Between the two end shields of a servo motor, 79 mm apart, a housing must hold the steel stator stack and carry off some 70 W. Seen from behind and counted from its front face, the stack lies at 9.5 to 69.5 mm; it is 48.055 to 48.135 mm across, has a nose 3 mm wide and 0.55 mm high at 120°, must stay tight from 20 to 116 °C and puts 3.4 N m into the housing. Each shield enters by a 50 mm register 4 mm long with an O-ring and takes a 2.5 mm dowel at (14, 24); four M3 bolts pass at (±24.2, 14) and (±14, −24.2), and a hex key for M5 screws must pass along each corner at (±22.3, ±22.3) inside the 55 mm square outline; 8,000 are needed a year.

Everything asked for, except the fits and dowels, runs straight along the length, so this is an extrusion. 6063-T6 conducts heat well and extrudes with the four corner flutes, the 3.5 mm bolt holes and the nose's groove in place. A cast bore this long would need draft, all of it to be bored away again.

The 46 mm extruded bore is opened to 48 M7. That gives 0.055 to 0.16 mm of interference; heating by 96 K takes away 0.05 mm, so the loosest pair just holds. At the tightest, the wall comes close to yield, which needs a test. A 0.5 mm ledge at 9.5 mm stops the stack.

The groove reaches 24.75 mm radius and so stays inside the sockets' 25 mm radius and their seals. Each socket has a 0.8 mm long lead-in for the O-ring, and both ends have a reamed hole for the dowel.

The model, in build123d:

```python
"""Stator housing."""

import math
from functools import cache
from build123d import *

FRAME = 55
HOUSING_Y = 26
REAR_Y = 105
FLUTE, FLUTE_R, EDGE_R = 18, 4.5, 1  # the corner flutes give a key its way to the flange screws
SEAM = 0.5  # chamfer round both ends of the stator housing
TIE_R, TIE_ANGLE = 28, 150  # upper left tie bolt, seen from behind
HOUSING_REGISTER = 50
STATOR_D = 48
SHOULDER_D = 47
REGISTER_L = 4
DOWEL_L = 8
DOWEL_OUT = 3
DOWEL_DRILL = 2.3
DOWEL_REAM = 2.48
DOWEL_SPARE = 0.8
HOUSING_DOWEL = (14, 24)
SHEET, SHEETS = 0.5, 120
STACK = SHEET * SHEETS
STACK_Y = (HOUSING_Y + REAR_Y - STACK) / 2
NOSE_ANGLE, NOSE_W, NOSE_H, NOSE_PLAY = 120, 3, 0.55, 0.2  # a nose on each sheet clocks the stack in a groove of the housing
EXTRUDED_BORE, EXTRUDED_HOLE = 46, 3.5
LOW = (Align.CENTER, Align.CENTER, Align.MIN)


def lean(length, degrees):
    return length * math.tan(math.radians(degrees))


def polar(r, degrees):
    return r * math.cos(math.radians(degrees)), r * math.sin(math.radians(degrees))


def four(point):
    """The point and its three quarter turns; a third value is carried along."""
    x, y, *rest = point
    return [(x, y, *rest), (-y, x, *rest), (-x, -y, *rest), (y, -x, *rest)]


def two_pairs(point):
    """The point and its first quarter turn, each with its mirror image."""
    return [(side * x, y) for x, y in four(point)[:2] for side in (1, -1)]


def outline(corners, plane=Plane.XY):
    """A face through corners (x, y) or (x, y, radius)."""
    area = sum(a[0] * b[1] - b[0] * a[1] for a, b in zip(corners, [*corners[1:], corners[0]]))
    with BuildSketch(plane) as face:
        Polygon(*[c[:2] for c in (corners if area > 0 else corners[::-1])], align=None)
        for x, y, radius in (c for c in corners if len(c) > 2):
            fillet(face.vertices().sort_by_distance((x, y, 0))[0], radius)
    return face.sketch


def section(corners):
    """Half the section of a round feature, as (r, z)."""
    return outline(corners, Plane.XZ)


def quarters(corners):
    return [four(c)[k] for k in range(4) for c in corners]


def fluted(flute, radius):
    """The frame's square, with a flute in each corner."""
    return quarters([(FRAME / 2, flute, EDGE_R), (flute, flute, radius), (flute, FRAME / 2, EDGE_R)])


DOWEL_SEAT_DEPTH = DOWEL_L - DOWEL_OUT + DOWEL_SPARE
DOWEL_DRILL_DEPTH = DOWEL_SEAT_DEPTH + DOWEL_SPARE + lean(DOWEL_DRILL / 2, 20)


@cache
def dowel_seat():
    """The reamed hole that a dowel is pressed into; it runs down from z = 0."""
    r, core = DOWEL_REAM / 2, DOWEL_DRILL / 2
    with BuildPart() as hole:
        revolve(section([(0, 0), (r + 0.2, 0), (r, -0.2), (r, -DOWEL_SEAT_DEPTH), (core, -DOWEL_SEAT_DEPTH), (core, -DOWEL_SEAT_DEPTH - DOWEL_SPARE), (0, -DOWEL_DRILL_DEPTH)]), Axis.Z)
    return hole.part


def from_front(place):
    """For a hole that runs rearward from a piece's front face."""
    return Location((*place, 0), (180, 0, 0))


def inside_of(path):
    """What a boring bar takes off."""
    return section([(0, path[0][1]), *path, (0, path[-1][1])])


BODY = fluted(FLUTE, FLUTE_R)
TIE_AT = polar(TIE_R, TIE_ANGLE)
TIES = two_pairs(TIE_AT)
HOUSING_L, SHOULDER_Z = REAR_Y - HOUSING_Y, STACK_Y - HOUSING_Y
MOUTH = (0.4, 0.8)  # lead-in for the O-rings: radial, long
RELIEF = (0.2, 1.5)  # at the stack's shoulder: deep, long
SOCKET_R, SOCKET_DEPTH = HOUSING_REGISTER / 2, REGISTER_L + 0.3
HOUSING_REAR_PATH = [
    (SOCKET_R + MOUTH[0], HOUSING_L), (SOCKET_R, HOUSING_L - MOUTH[1]), (SOCKET_R, HOUSING_L - SOCKET_DEPTH), (STATOR_D / 2, HOUSING_L - SOCKET_DEPTH - 2),
    (STATOR_D / 2, SHOULDER_Z + RELIEF[1]), (STATOR_D / 2 + RELIEF[0], SHOULDER_Z + RELIEF[1] / 2), (STATOR_D / 2 + RELIEF[0], SHOULDER_Z), (EXTRUDED_BORE / 2 - 0.3, SHOULDER_Z)]
HOUSING_FRONT_PATH = [(SOCKET_R + MOUTH[0], 0), (SOCKET_R, MOUTH[1]), (SOCKET_R, SOCKET_DEPTH), (SHOULDER_D / 2, SOCKET_DEPTH + 1), (SHOULDER_D / 2, SHOULDER_Z + 0.5)]


def extruded_bore():
    """With the groove for the stack's nose, which stays inside the sockets and their seals"""
    with BuildSketch() as bore:
        Circle(EXTRUDED_BORE / 2)
        with PolarLocations(STATOR_D / 2 + NOSE_H + NOSE_PLAY, 1, NOSE_ANGLE):
            RectangleRounded(NOSE_W, NOSE_W + NOSE_PLAY, 0.4, align=(Align.MAX, Align.CENTER))
    return bore.sketch


with BuildPart() as housing:
    extrude(outline(BODY), HOUSING_L)
    chamfer(housing.edges().group_by(Axis.Z)[0] + housing.edges().group_by(Axis.Z)[-1], SEAM)
    extrude(extruded_bore(), HOUSING_L, mode=Mode.SUBTRACT)
    with Locations(from_front(HOUSING_DOWEL), (*HOUSING_DOWEL, HOUSING_L)):
        add(dowel_seat(), mode=Mode.SUBTRACT)
    with Locations(*TIES):
        Cylinder(EXTRUDED_HOLE / 2, HOUSING_L, align=LOW, mode=Mode.SUBTRACT)
    revolve(inside_of(HOUSING_REAR_PATH), Axis.Z, mode=Mode.SUBTRACT)  # the stack stops on the shoulder
    revolve(inside_of(HOUSING_FRONT_PATH), Axis.Z, mode=Mode.SUBTRACT)

result = housing.part
```
